A moving slide trips magnetic switches through the aluminium wall of its beam. I need the holder that brings each magnet close to that wall.

The magnet is a disc 8 mm across and 8 long, bonded in with its face outward. The holder stands on a flat aluminium face with an M4 thread at least 8 mm deep. Measured from that face, the wall's inside is at 23.6 mm and the back of the switch at 29.2 mm. The switch needs 2 mT. Keep at least 5 mm of running gap to the wall. On the face, the nearest obstacle is a plate's edge, 8 mm from the thread's centre. Beyond 15 mm from the face, a rib of the beam runs past 5.5 mm to one side of that centre. On the same side the face itself ends 4 mm from the centre.

The slide changes direction at up to 13 m/s², many times an hour. Two holders go on each slide, 800 a year.

A steel holder would draw the magnet's field round its sides, so this one is aluminium 6061-T6. It is a plain round part, turned from 10 mm bar, so it passes the rib with 0.5 mm to spare when it is centred on its thread. The screw's head has 0.2 mm of play all round in its bore, so a post that sits off centre may have only 0.3 mm. Push it away from the rib while the screw is tightened. Its foot overhangs the edge of the face by 1 mm, but the screw's head, 3.5 mm in radius, still presses wholly over the face.

At 17 mm long it leaves 6.6 mm to the wall and puts the magnet's face 12.2 mm from the switch. The field there is to be tested against the switch's 2 mT.

One M4 cap screw down the middle holds it, and the magnet covers the screw. The floor is 4.5 mm thick, so a 12 mm screw has 7.5 mm in the thread. A 7.4 mm bore takes the 7 mm head, which ends 0.5 mm below the magnet. The recess for the magnet is 8.1 mm wide and 8 deep, flush at the tip, with a wall of 0.95 mm around it. That is enough for a magnet of a few grams.

The model, in FreeCAD:

```python
"""Magnet post."""

import FreeCAD as App
import Part
from FreeCAD import Vector

POST_D = 10
POST_L = 17
POST_FLOOR = 4.5
POST_BORE = 7.4
MAGNET_D = 8
MAGNET_T = 8
CLEARANCE = {3: 3.4, 4: 4.5, 5: 5.5, 6: 6.6}
POST_RECESS = MAGNET_D + 0.1

post = Part.makeCylinder(POST_D / 2, POST_L)
hole = Part.makeCylinder(CLEARANCE[4] / 2, POST_L)
bore = Part.makeCylinder(POST_BORE / 2, POST_L - POST_FLOOR, Vector(0, 0, POST_FLOOR))
recess = Part.makeCylinder(POST_RECESS / 2, MAGNET_T, Vector(0, 0, POST_L - MAGNET_T))
post = post.cut(hole).cut(bore).cut(recess)

result = post.removeSplitter()
Part.show(result)
```
